A table fruit press has a portal frame. Two beams, one in front and one behind, join the tops of its two uprights and hold the fixed nut of the pressing screw between them. This is one of those beams.

Sizes are from the frame's middle and the uprights' top ends.

- Uprights: steel, centred 194 mm left and right. Each offers a flat face 20 mm wide, and the beam joins the two.
- The front and back faces of the uprights are 40 mm apart, and so are the two beams.
- Nut: steel, 40 mm in diameter and 39 mm long, from 2 mm above the top ends downwards, held by both beams at mid-span.
- The moving plate comes up to 70 mm below the top ends. The handle swings above them, so the beam may not stand higher.
- Load: the nut pushes up with 10 kN, shared by the pair. At 25 kN nothing may bend for good.
- Wet sheds; 6,000 a year.

At 25 kN each beam carries 12.5 kN in the middle. Over the clear span of 368 mm between the uprights the moment is 12,500 x 368 / 4 = 1,150 N·m.

I use S355 tube, 40 x 20 mm with a 4 mm wall, set on edge. That gives 340 MPa against a yield of 355, and 136 MPa at the normal 10 kN. The same tube laid flat would see over 500 MPa. A 3 mm wall on edge would see at least 378, so neither will do.

The 340 MPa rests on the drawn outer corners of 4.5 mm radius. Common cold-formed tube of this wall has corners of about 8 mm and would see about 390 MPa at 25 kN, past yield. The tube must therefore be ordered with an outer corner radius of 5 mm at most, which keeps it to 346.

The 40 mm depth stays well clear of the plate and covers most of the nut's length, which gives a long weld on each side.

The beam is 421 mm long, so it runs 6.5 mm past each upright and leaves a face for the outer weld. Both ends are plain square saw cuts, with no holes anywhere. It is powder coated with the frame, after welding.

The model, in FreeCAD:

```python
"""Top beam, drawn on end: its length runs along Z and its 40 mm depth along X.

The origin is the beam's own middle, 20 mm below the uprights' top ends.
"""

import FreeCAD as App
import Part
from FreeCAD import Vector

TUBE_W, TUBE_H = 40, 20
TOP_WALL = 4
TUBE_R = {TOP_WALL: 4.5}  # corner radius for each wall
BEAM_L = 421
length = BEAM_L
wall = TOP_WALL


def rounded_bar(w, h, r):
    bar = Part.makeBox(w, h, length, Vector(-w / 2, -h / 2, -length / 2))
    upright = [
        e for e in bar.Edges
        if abs(e.Vertexes[0].Z - e.Vertexes[-1].Z) > length / 2
    ]
    return bar.makeFillet(r, upright)


outer = rounded_bar(TUBE_W, TUBE_H, TUBE_R[wall])
bore = rounded_bar(TUBE_W - 2 * wall, TUBE_H - 2 * wall, TUBE_R[wall] - wall)

result = outer.cut(bore)
Part.show(result)
```
